This plate ties a humanoid's waist, shoulders and neck together and carries its electronics. Positions are x/z in mm from the waist flange's centre.

Frame, M4: waist base ±34/10, battery shelf 0/82 and ±70/82, neck deck ±28/356, shoulder plates ±135/293 and ±130/320. Dowels, 4 mm: ±25/10, ±18/356, ±137/285, ±129/328.

In front, M3: computer, 90 square about 0/146; power board, 100 × 44 about 0/256; loudspeaker ±24/326; inertial sensor ±12/58. Battery socket: body 29.2 × 15.2, M2.5 at ±19/215. Screws of 2.9: air ducts ±77.5/120 and 172, chest cover ±68/100 and 205.

Behind, M3: contactor and converter, ±16 about −27/294 and 27/294; buffer pack ±25/253.

Leads: M12 × 1.5 glands −64/237 and −84/237; 15 mm holes ±88/212; 40 × 72 windows about ±86/297.

Each shoulder pushes up or down with 556 N. Yearly: 100.

Everything here lies in one plane, so a flat sheet does the job: 4 mm 6061-T6, cut by laser, drilled and anodised. The outline is about 285 mm wide at the shoulders, 204 at the battery and 355 high.

At waist, shoulders and neck, dowels take the shear and the M4 screws only clamp; the battery shelf is held by its screws alone. With 556 N on two dowels at a shoulder, the pressure in the sheet is 556 / (2 × 4 × 4) = 17 MPa.

Holes under 13 mm are drilled after cutting, and those for the dowels reamed to 4.04 mm, because the dowels need true bores and some holes are tapped. The power board, battery socket and glands screw into threads in the plate itself. The other units have their own threads and are held through clearance holes.

The socket's opening has 0.4 mm of play all round. Large windows behind the computer and above the waist save weight. The lead windows have round ends, so a rubber edge guard can follow them.

The model, in build123d:

```python
"""Front plate."""

import math
from collections import namedtuple
from dataclasses import dataclass
from itertools import pairwise
from build123d import *

SHOULDER = (192, 8, 317)  # where pitch and roll axes meet, from the waist
SHOULDER_CANT = 10  # the pitch axis rises outward
SLIP = 0.04
PITCH = {2: 0.4, 2.5: 0.45, 3: 0.5, 4: 0.7, 5: 0.8, 6: 1, 8: 1.25, 10: 1.5, 12: 1.5}  # coarse, but for the cable glands' M12
CLEAR = {2: 2.4, 2.5: 2.9, 3: 3.4, 4: 4.5, 5: 5.5, 6: 6.6, 8: 9, 2.9: 3.4}  # ISO 273 medium
COUNTERBORE = {2: 4.4, 2.5: 5.2, 3: 6.2, 4: 7.8, 5: 9.5, 2.9: 6.2}
BEARINGS = {"6002": (15, 20.4, 32, 9), "6202": (15, 21.5, 35, 11), "6704": (20, 22.6, 27, 4), "6800": (10, 12.9, 19, 5),
            "6804": (20, 23.7, 32, 7)}  # bore, inner ring, outside, width; all have two rubber seals
X, Y, Z = Vector(1, 0, 0), Vector(0, 1, 0), Vector(0, 0, 1)
CUT = Mode.SUBTRACT
LOW = (Align.CENTER, Align.CENTER, Align.MIN)
Bolts = namedtuple("Bolts", "size length grip spots")  # spots: under each head, z toward the head
Dowels = namedtuple("Dowels", "size length sunk spots")  # spots: on the joint face, z out of the piece that they are pressed into


def facing(point, way, across=None):
    """A place whose z points along way."""
    way = Vector(way)
    return Location(Plane(Vector(point), across or (X if abs(way.X) < 0.5 else Y), way))


def polar(radius, angle):
    return radius * math.cos(math.radians(angle)), radius * math.sin(math.radians(angle))


def bolts(size, length, grip, way, points):
    return Bolts(size, length, grip, [facing(p, way) for p in points])


def dowels(size, length, sunk, way, points):
    return Dowels(size, length, sunk, [facing(p, way) for p in points])


def moved(at, screws):
    return screws._replace(spots=[at * spot for spot in screws.spots])


def turned(profile, at=Location(), mode=Mode.ADD):
    """Revolves (radius, z) corners about z; a third number is that corner's chamfer."""
    corners = []
    for k, (r, z, *edge) in enumerate(profile):
        here = Vector(r, z)
        near = [Vector(*p[:2]) for p in (profile[k - 1], profile[(k + 1) % len(profile)])]
        corners += [here + (p - here).normalized() * edge[0] for p in near] if edge else [here]
    section = Face(Wire.make_polygon([(c.X, 0, c.Y) for c in corners]))
    with Locations(*(at if isinstance(at, list) else [at])):
        add(Solid.revolve(section, 360, Axis.Z), mode=mode)


def rod(diameter, z0, z1, at=Location(), mode=Mode.ADD):
    with Locations(*[spot * Pos(0, 0, min(z0, z1)) for spot in (at if isinstance(at, list) else [at])]):
        Cylinder(diameter / 2, abs(z1 - z0), align=LOW, mode=mode)


def bore(diameter, z0, z1, at=Location()):
    rod(diameter, z0, z1, at, CUT)


def outline(*corners):
    """A flat face through (u, v) corners; a third number rounds that corner."""
    with BuildSketch(mode=Mode.PRIVATE) as sketch:
        add(Face(Wire.make_polygon([c[:2] for c in corners])))
        for u, v, *radius in corners:
            if radius and radius[0]:
                fillet(sketch.vertices().sort_by_distance((u, v, 0))[0], radius[0])
    return sketch.sketch_local.face()


def oblong(u0, u1, v0, v1, radius=0):
    return outline((u0, v0, radius), (u1, v0, radius), (u1, v1, radius), (u0, v1, radius))


def belt(*wheels):
    """The face that a belt round (u, v, radius) wheels encloses, taken anticlockwise; radius 0 is a corner."""
    runs = []
    for (u0, v0, r0), (u1, v1, r1) in pairwise(wheels + wheels[:1]):
        out = math.degrees(math.atan2(v1 - v0, u1 - u0) - math.acos((r0 - r1) / math.hypot(u1 - u0, v1 - v0)))
        runs.append((out, Vector(u0, v0) + Vector(polar(r0, out)), Vector(u1, v1) + Vector(polar(r1, out))))
    edges = []
    for (u, v, r), (came, _, start), (goes, end, far) in zip(wheels, runs[-1:] + runs, runs):
        if r:
            middle = Vector(u, v) + Vector(polar(r, came + (goes - came) % 360 / 2))
            edges.append(Edge.make_three_point_arc(start, middle, end))
        edges.append(Edge.make_line(end, far))
    return Face(Wire(edges))


def disc(u, v, radius):
    return Pos(u, v) * Face(Wire.make_circle(radius))


def stadium(u, v, wide, high):
    radius = min(wide, high) / 2
    du, dv = wide / 2 - radius, high / 2 - radius
    return belt((u - du, v - dv, radius), (u + du, v + dv, radius))


def laid(face, axis, height):
    """A face set square to "x" (drawn in y, z), "y" (drawn in x, z) or "z" (drawn in x, y)."""
    plane, way = {"x": (Plane.YZ, X), "y": (Plane.XZ, Y), "z": (Plane.XY, Z)}[axis]
    return Pos(way * height) * plane.location * face


def slab(face, axis, start, end, mode=Mode.ADD, at=Location()):
    """Extrudes a face along an axis."""
    extrude(at * laid(face, axis, start), end - start, dir=(at * Pos({"x": X, "y": Y, "z": Z}[axis])).position - at.position, mode=mode)


def clearance(screws, sunk=0):
    """Clearance holes, counterbored over the length sunk."""
    bore(CLEAR[screws.size], -screws.grip - 0.5, 0.5, screws.spots)
    if sunk:
        bore(COUNTERBORE[screws.size], 0, sunk, screws.spots)


def tapped(screws, through=0):
    """Threads at the major diameter: through that thickness, or blind with the tap drill's run-out."""
    major, pitch, mouth = screws.size / 2, PITCH[screws.size], -screws.grip
    if through:
        return bore(screws.size, mouth - through, mouth, screws.spots)
    core, end = major - pitch / 2, -screws.length - 1.5 * pitch
    floor = end - 2 * pitch
    turned([(0, mouth), (major, mouth), (major, end), (core, end), (core, floor), (0, floor - 0.36 * core)], screws.spots, CUT)


def dowel_holes(pins, deep=0):
    """In the piece that slides onto them: that deep, or blind."""
    bore(pins.size + SLIP, 0, deep or pins.length - pins.sunk + 1, pins.spots)


@dataclass(frozen=True)
class Drive:
    name: str
    outside: float
    nose: float
    shoulder: float  # below the output face
    plate: float  # of the link that carries it
    mount: tuple  # thread, length, circle, count
    output: tuple  # thread, circle, count, engagement
    pin: float  # two drive pins on the output circle
    pilot: float
    length: float
    roller: tuple = ()  # crossed-roller bearing: bore, outside, width
    gears: tuple = ()  # planetary: module, teeth of the sun and of a planet's rear and front step, planets, width of a step
    step: float = 0  # seat of the ring gear's flange, below the output face
    ring_screw: tuple = ()  # thread, length, circle, grip, count
    seal: tuple = ()  # shaft, outside, width
    stator: tuple = ()  # outside, bore, length
    magnets: float = 0  # depth of the rotor ring
    balls: tuple = ()  # the rotor's front and rear bearing
    tube: tuple = ()  # outside, bore
    board: float = 0
    cover_screw: tuple = ()  # thread, length, circle
    clamp_screw: tuple = ()  # thread, and the angles on the output circle
    encoder: tuple = ()  # outside of its two magnet discs, and the circle that their chips lie on
    leads: tuple = ()  # a phase lead over its insulation, and the circle on which the leads leave the winding
    grooves: tuple = ()  # rows of cooling grooves: the first one's upper flank, count, pitch, depth
    relief: tuple = ()  # pockets between the housing's mounting screws: width, depth, and degrees of arc
    rim_relief: float = 0  # width of the pockets between the cover's screws

    @property
    def teeth(self):
        """Sun, fixed ring and output ring. The sun and the fixed ring mesh with the planets' rear step, the output ring with their front step."""
        _, sun, rear, front, _, _ = self.gears
        return sun, sun + 2 * rear, sun + rear + front

    @property
    def carrier_ratio(self):
        """Turns of the motor for one of the planet carrier."""
        sun, fixed, _ = self.teeth
        return 1 + fixed / sun

    @property
    def ratio(self):
        if not self.gears:
            return -WAVE_RATIO
        (_, _, rear, front, _, _), (_, fixed, output) = self.gears, self.teeth
        return self.carrier_ratio / (1 - fixed * front / (output * rear))

    @property
    def roller_end(self):
        return -LIP_END - self.roller[2]

    @property
    def hub_face(self):
        """Of the reducer's output, whose spigot enters the roller bearing."""
        return self.roller_end + HUB_SPIGOT

    @property
    def ball_end(self):
        return self.hub_face - BEARINGS[self.balls[0]][3]

    @property
    def rows(self):
        """Front and rear face of the planets' front step, and of their rear step."""
        start, wide = self.ball_end - 2, self.gears[5]
        return (start, start - wide), (start - wide - 0.5, start - 2 * wide - 0.5)

    @property
    def ring_face(self):
        return self.rows[1][0] + 0.2 if self.gears else REGISTER - self.step

    @property
    def partition(self):
        """The seal plate's front face."""
        return self.rows[1][1] - 2 if self.gears else -self.step - self.ring_screw[3]

    @property
    def seal_end(self):
        return self.partition - PARTITION - (2.2 if self.gears else 0)

    @property
    def stator_face(self):
        return -self.step - self.ring_screw[3] - self.ring_screw[0] - WINDING_GAP

    @property
    def rear(self):
        return COVER_DEPTH + SHIELD_DEPTH - self.length

    @property
    def seat(self):
        """From the output face to the near face of the carrying plate."""
        return self.shoulder - self.plate


LIP_END = 3
HUB_SPIGOT = 1.5
PARTITION = 1.2
SHIELD_DEPTH = 7
COVER_DEPTH = 6.5
BOARD_THICK = 1.6
WINDING_GAP = 1
PLUG_WAY = 15
WAVE_RATIO = 100
REGISTER = 2.5
MEDIUM = Drive("Medium", 92, 72, 11, 6, (4, 12, 83, 6), (4, 38, 6, 8), 5, 20, 65,
               roller=(50, 66, 8), gears=(0.55, 51, 27, 24, 6, 5), step=25, ring_screw=(2.5, 8, 71, 2.5, 9), seal=(25, 32, 4), stator=(78, 60, 18), magnets=4,
               balls=("6704", "6804"), tube=(17, 14), board=74, cover_screw=(3, 16, 85), clamp_screw=(4, (60, 120, 240, 300)), encoder=(34.5, 27),
               leads=(2.6, 65), grooves=((-22, 4, 4.5, 5),), relief=(6, 9, 39), rim_relief=4)
FRONT_IN, BACK_IN, PLATE, SHELF_Z, DECK_Z, PITCH_FACE = -50, 58, 4, 78, 352, -50
FRONT_OUT, BACK_OUT = FRONT_IN - PLATE, BACK_IN + PLATE
CANT = Pos(SHOULDER) * Rot(0, -SHOULDER_CANT, 0)  # x along the left shoulder pitch axis
WING_X = PITCH_FACE - MEDIUM.seat - 5
BATTERY = (78, -40, 80, SHELF_Z + 8, SHELF_Z + 148)  # half width, y0, y1, z0, z1
SOCKET_Z = BATTERY[4] - 11
BASE_SPOTS, SHELF_SPOTS = [(x, 10) for x in (-34, 34)], [(x, SHELF_Z + 4) for x in (-70, 0, 70)]
DECK_SPOTS = [(x, DECK_Z + 4) for x in (-28, 28)]
WING_SPOTS, WING_PINS = ([(p.X, p.Z) for p in ((CANT * Pos(WING_X, 0, s * z)).position for s in (-1, 1))] for z in (14, 22))
BASE_PINS, DECK_PINS = [(x, 10) for x in (-25, 25)], [(x, DECK_Z + 4) for x in (-18, 18)]
FRAME_SPOTS = BASE_SPOTS + SHELF_SPOTS + DECK_SPOTS + [(s * x, z) for x, z in WING_SPOTS for s in (-1, 1)]
FRAME_PINS = BASE_PINS + DECK_PINS + [(s * x, z) for x, z in WING_PINS for s in (-1, 1)]
COMPUTER_Z, POWER_Z, FAN_X, IMU_Z, SPEAKER_Z, RELAY_AT, CONVERTER_AT, BUFFER_Z = 146, 256, 70, 58, 326, (-27, 294), (27, 294), 253
PACK_PLUG = (26, 12)


def frame_bolts(spots, way):
    return bolts(4, 10, PLATE, way, [(x, FRONT_OUT if way.Y < 0 else BACK_OUT, z) for x, z in spots])


def frame_dowels(spots, way):
    """They take the shear between the plates and what lies between them."""
    return dowels(4, 10, 10 - PLATE, way, [(x, FRONT_IN if way.Y < 0 else BACK_IN, z) for x, z in spots])


def square(x, z, wide, high):
    return [(x + u * wide / 2, z + v * high / 2) for u in (-1, 1) for v in (-1, 1)]


def from_behind(spots, size=3, length=10):
    """Screws that hold something to the front of the front plate."""
    return bolts(size, length, PLATE, Y, [(x, FRONT_IN, z) for x, z in spots])


COMPUTER_BOLTS = from_behind(square(0, COMPUTER_Z, 90, 90))
IMU_BOLTS = from_behind([(x, IMU_Z) for x in (-12, 12)], length=8)
SPEAKER_BOLTS = from_behind([(x, SPEAKER_Z) for x in (-24, 24)], length=8)
CHEST_SCREWS = from_behind([(x, z) for x in (-68, 68) for z in (100, 205)], 2.9, 13)
DUCT_SCREWS = from_behind([(FAN_X + 7.5, COMPUTER_Z + z) for z in (-26, 26)], 2.9, 13)
BUFFER_BOLTS = bolts(3, 10, PLATE, -Y, [(x, FRONT_OUT, BUFFER_Z) for x in (-25, 25)])
POWER_SPOTS = square(0, POWER_Z, 100, 44)
POWER_BOLTS = bolts(3, 10, 5 + BOARD_THICK, -Y, [(x, FRONT_OUT - 5 - BOARD_THICK, z) for x, z in POWER_SPOTS])
UNIT_BOLTS = bolts(3, 10, PLATE, -Y, [(x + d, FRONT_OUT, z) for x, z in (RELAY_AT, CONVERTER_AT) for d in (-16, 16)])
SOCKET_BOLTS = bolts(2.5, 6, 2.5, -Y, [(x, FRONT_OUT - 2.5, SOCKET_Z) for x in (-19, 19)])
CABLE_WINDOW = (86, 297, 40, 72)  # in the front plate, on each side: x, z, wide, high
BATTERY_GLANDS = bolts(12, 8, 0, Y, [(x, FRONT_IN, 237) for x in (-64, -84)])  # they guard and grip the battery's leads
FEED_AT = facing((88, FRONT_OUT, 212), -Y)  # grommet of a leg's feed


def torso_plate():
    (x0, z0), (x1, z1) = WING_PINS
    half = [(40, 5, 3), (40, 24, 12), (97, SHELF_Z + 2, 14), (102, 115, 20), (102, 255, 20), (x0 + 7, z0 - 8, 5), (x1 + 4.5, z1 + 5, 4), (38, DECK_Z + 8, 5)]
    return outline(*half, *[(-x, z, r) for x, z, r in reversed(half)])


def socket_outline(grow):
    wide, high = (size / 2 + 1.6 + grow for size in PACK_PLUG)
    return oblong(-wide, wide, -high, high, 1 + grow)


with BuildPart() as plate:
    slab(torso_plate(), "y", FRONT_OUT, FRONT_IN)
    inlet = Pos(0, SOCKET_Z) * socket_outline(0.4)
    x, *rest = CABLE_WINDOW
    for window in (oblong(-37, 37, 92, 194, 8), inlet, oblong(-30, 30, 22, 44, 8), oblong(-19, 19, 236, 272, 6), disc(78, 236, 14),
                   *(w for s in (-1, 1) for w in (stadium(s * x, *rest), stadium(s * 43, SOCKET_Z, 32, 22), disc(s * FEED_AT.position.X, FEED_AT.position.Z, PLUG_WAY / 2),
                                                  outline((s * 24, 50, 4), (s * 58, 50, 4), (s * 76, 72, 3), (s * 24, 72, 4))))):
        slab(window, "y", FRONT_OUT, FRONT_IN, CUT)
    for screws in frame_bolts(FRAME_SPOTS, -Y), COMPUTER_BOLTS, IMU_BOLTS, SPEAKER_BOLTS, CHEST_SCREWS, UNIT_BOLTS, BUFFER_BOLTS:
        clearance(screws)
    for turn in Location(), Pos(-2 * DUCT_SCREWS.spots[0].position.X, 0):
        clearance(moved(turn, DUCT_SCREWS))
    for screws in POWER_BOLTS, SOCKET_BOLTS, BATTERY_GLANDS:
        tapped(screws, through=PLATE)
    dowel_holes(frame_dowels(FRAME_PINS, -Y), PLATE)

result = plate.part
```
